For wheel changes, a grinder's table swings out on an upright pin at the column's left side. Two of these lugs hold the pin, one above and one below the table's 340 mm high hinge boss. Positions are from the pin's axis.

- Pin: 50 mm f7. It must neither turn nor lift.
- Column: a milled seat 68 mm to the right, 164 mm high with corners of 11 mm radius, and a 3 mm shoulder 58 mm behind.
- The wall there is 17 mm thick. It has four 17.5 mm holes, 8 mm ahead and 38 mm behind, 80 mm apart in height and centred on the seat.
- The lower lug carries the table on a 100 mm thrust washer.
- Load: a 500 kg table, its weight 600 mm from the pin (estimates, to be weighed). The lugs' middles are 484 mm apart.
- 80 a year; abrasive dust.

The swung-out table pulls at the lugs with 500 x 9.81 x 0.6 = 2.9 kN m. Over 484 mm that is 6.1 kN on each, and the lower one also carries 4.9 kN of weight.

I flame-cut the lug from thick S235 with stock to spare, mill the face to the column, the rear face and both ends, bore the pin's seat at its distances from the first two, tap the holes and paint only the faces left as cut. It is 116 mm wide and 140 mm high, so it keeps clear of the seat's rounded corners. Its rear face rests on the shoulder, which brings both lugs into line. The thrust washer lies wholly on the end face.

Four M16 screws come from inside the column and engage 28 mm. Pull and weight act 68 mm from the wall, so on the lower lug a screw takes 6.1 x 68 / (46 x 2) + 4.9 x 68 / (80 x 2) = 6.6 kN.

An M10 set screw from behind holds the pin. It sits at half height, as the holes are centred too, so one part serves above and below.

CAD program (build123d, mm):

```python
"""Pivot lug."""

from typing import NamedTuple
from build123d import *

X = Vector(1, 0, 0)
Y = Vector(0, 1, 0)
Z = Vector(0, 0, 1)
HERE = Location()
FLIP = Rot(0, 180, 0)
CUT = Mode.SUBTRACT
F7 = 0.04
COL_X = 440
WALL = 20
IN_X = COL_X - WALL
PIVOT_X = -505
PIVOT_D = 50
BOSS_R = 60
LUG_H = 140
PITCH = {3: 0.5, 4: 0.7, 5: 0.8, 6: 1, 8: 1.25, 10: 1.5, 12: 1.75, 16: 2}


def both(half, middle=0):
    return middle - half, middle + half


def along(at, way):
    return Plane(origin=at, z_dir=way).location


def grid(xs, ys, zs):
    return [(x, y, z) for x in xs for y in ys for z in zs]


def outline(*corners):
    """A polygon; a third number rounds that corner."""
    with BuildSketch() as sketch:
        Polygon(*[c[:2] for c in corners], align=None)
        for c in corners:
            if len(c) > 2:
                fillet(sketch.vertices().sort_by_distance((c[0], c[1], 0))[0], c[2])
    return sketch.sketch


def prism(sketch, axis, span, mode=Mode.ADD, frame=HERE):
    """Extrudes a sketch in (y, z), (x, z) or (x, y) along the third axis, over the span."""
    plane, way = {"x": (Plane.YZ, X), "y": (Plane.XZ, Y), "z": (Plane.XY, Z)}[axis]
    start = frame * Pos(way * min(span)) * plane.location
    extrude(sketch.moved(start), amount=max(span) - min(span), dir=(frame * Pos(way)).position - frame.position, mode=mode)


def rounds(d, points, way, length, mode=Mode.ADD, frame=HERE):
    with Locations(*[frame * along(p, way) * Pos(0, 0, length / 2) for p in points]):
        Cylinder(d / 2, length, mode=mode)


def drill(d, points, way, depth, frame=HERE):
    rounds(d, points, way, depth, CUT, frame)


def turned(*profile, mode=Mode.ADD, frame=HERE):
    """Revolves corners (radius, z) about the frame's z."""
    revolve(outline(*profile).moved(frame * Plane.XZ.location), frame.z_axis, mode=mode)


def stepped(start, *steps, mode=Mode.ADD, frame=HERE, lead=0):
    """A shaft or bore along z from start, in steps of (diameter, end); a third number chamfers that shoulder, and lead both ends."""
    out, first, (last, end) = 1 if mode == CUT else -1, steps[0][0], steps[-1]
    wall = [(first / 2 + out * lead, start), (first / 2, start + lead)]
    for (d, z, *edge), (following, *_) in zip(steps, steps[1:]):
        r, then, c = d / 2, following / 2, sum(edge)
        wall += [(r, z - c), (r + out * c, z), (then, z)] if (then - r) * out > 0 else [(r, z), (then + out * c, z), (then, z + c)]
    wall += [(last / 2, end - lead), (last / 2 + out * lead, end)]
    turned((0, start), *dict.fromkeys(wall), (0, end), mode=mode, frame=frame)


def bored(start, *steps, frame=HERE, lead=0):
    stepped(start, *steps, mode=CUT, frame=frame, lead=lead)


class Screws(NamedTuple):
    """A pattern of screws: where their heads bear, the way they point, and the thickness that they clamp."""
    standard: str
    d: int
    length: float
    grip: float
    way: Vector
    at: list

    def places(self, *frames):
        return [frame * along(p, -self.way) for frame in frames or [HERE] for p in self.at]

    def nuts(self, *frames):
        return [p * Pos(0, 0, -self.grip) * FLIP for p in self.places(*frames)]

    def threads(self, *frames):
        ends = [[tuple((p * Pos(0, 0, -z)).position) for z in (self.grip, self.length + 2)] for p in self.places(*frames)]
        return [{"male": False, "d": self.d, "pitch": PITCH[self.d], "from": a, "to": b} for a, b in ends]


def tapped(screws, *frames, depth=None):
    depth = depth or screws.length - screws.grip + 3 * PITCH[screws.d]
    with Locations(*[p * Pos(0, 0, -screws.grip - depth / 2) for p in screws.places(*frames)]):
        Cylinder(screws.d / 2, depth, mode=CUT)


LUG_W = 116
LUG_SEAT = 3
LUG_SCREWS = Screws("ISO4762", 16, 45, WALL - LUG_SEAT, -X, grid([-IN_X - PIVOT_X], (-8, 38), both(40, LUG_H / 2)))
PIVOT_SCREW = Screws("ISO4026", 10, 30, 0, -Y, [(0, (PIVOT_D - F7) / 2 + 30, LUG_H / 2)])

wall, half = LUG_SEAT - COL_X - PIVOT_X, LUG_W / 2
with BuildPart() as part:
    prism(outline((wall, -half), (wall, half), (-30, half), (-56, 30), (-56, -30), (-30, -half)), "z", (0, LUG_H))
    bored(0, (PIVOT_D, LUG_H))
    tapped(LUG_SCREWS)
    drill(PIVOT_SCREW.d, [(0, 0, LUG_H / 2)], Y, BOSS_R)

result = part.part
```
